Background: a small motor drives a robot's wrist gear through a toothed belt. The pulley on the gear's input is to be designed. Heights are from the input's end face.

- Gear input: a steel disc 27 mm across and 6 mm high, bore 14 mm, with six M3 threads 4.5 mm deep on a 20.5 mm circle.
- A slowly turning 12 mm cable tube passes through the middle and must stay clear.
- Belt: HTD, 3 mm pitch, 6 mm wide, 95 teeth, middle at 4.35 mm.
- Motor pulley: 20 teeth, flanged on both sides. Its axis lies 100.2 mm away and can move 1 mm either way for fitting and tension.
- A guard leaves a space 40 mm across and 9 mm high; nothing may touch its roof, screw heads included.
- Belt pull up to 25 N, at 2000 rpm.
- 50 a year.

Belt length and motor position settle the tooth count. With 36 teeth the belt is right at 100.2 mm, in the middle of the motor's slide, so there is slack for fitting and travel left for tension. The reduction is 36 / 20 = 1.8.

The load is light, so 6061-T6 is enough: turned from bar, teeth milled. The teeth are 33.6 mm across the tips and 7.3 mm long for a 6 mm belt. No flanges are needed, since the motor's pulley guides the belt.

A skirt reaches 2.5 mm down over the input's 27 mm rim and centres the pulley there. This keeps the 14 mm bore free for the cable tube.

The six screws stand in a recess 4 mm deep, on a floor 4 mm thick. Their 3 mm heads end 1 mm below the pulley's top at 8 mm, and the top stays 1 mm under the guard. Between recess and tooth roots 2.1 mm of wall remain.

The part in CadQuery (millimetres):

```python
"""Wrist pulley."""

import math
import cadquery as cq

CLEAR = {2: 2.4, 2.5: 2.9, 3: 3.4, 4: 4.5, 5: 5.5, 6: 6.6, 8: 9}

# Gear 14
bore = 14
input_d, input_pcd = 27, 20.5

# HTD 3M
pitch = 3
land = 0.38
deep, mouth, bottom, rounding = 1.28, 2, 1.84, 0.88
face = 7.3
high = 8

PULLEY_SKIRT = 2.5
PULLEY_RECESS = 4

# J6
teeth = 36


def chamfered(points):
    """A turned outline (r, z); a third number breaks that corner."""
    out = []
    for k, (r, z, *size) in enumerate(points):
        for other in (points[k - 1], points[(k + 1) % len(points)]) if size else ():
            run = math.dist((r, z), other[:2])
            out.append((r + (other[0] - r) * size[0] / run, z + (other[1] - z) * size[0] / run))
        out += [] if size else [(r, z)]
    return out


tip = teeth * pitch / (2 * math.pi) - land
recess = input_pcd / 2 + 3.2
floor = high - PULLEY_RECESS

outline = [(bore / 2, 0, 0.3), (input_d / 2, 0), (input_d / 2, -PULLEY_SKIRT, 0.3), (tip, -PULLEY_SKIRT, 0.3), (tip, high),
           (recess, high, 0.3), (recess, floor), (bore / 2, floor, 0.3)]
pulley = cq.Workplane("XZ").polyline(chamfered(outline)).close().revolve(360, (0, 0, 0), (0, 1, 0))

holes = cq.Workplane("XY").polarArray(input_pcd / 2, 0, 360, 6).circle(CLEAR[3] / 2).extrude(floor)

groove_outline = (
    cq.Sketch()
    .polygon([(0.3, mouth / 2), (-deep, bottom / 2), (-deep, -bottom / 2), (0.3, -mouth / 2), (0.3, mouth / 2)])
    .vertices("<X")
    .fillet(rounding)
)
groove = cq.Workplane("XY", origin=(0, 0, high - face)).placeSketch(groove_outline).extrude(face).val()
grooves = cq.Workplane("XY").polarArray(tip, 0, 360, teeth).eachpoint(lambda place: groove.moved(place))

result = pulley.cut(holes).cut(grooves)
```
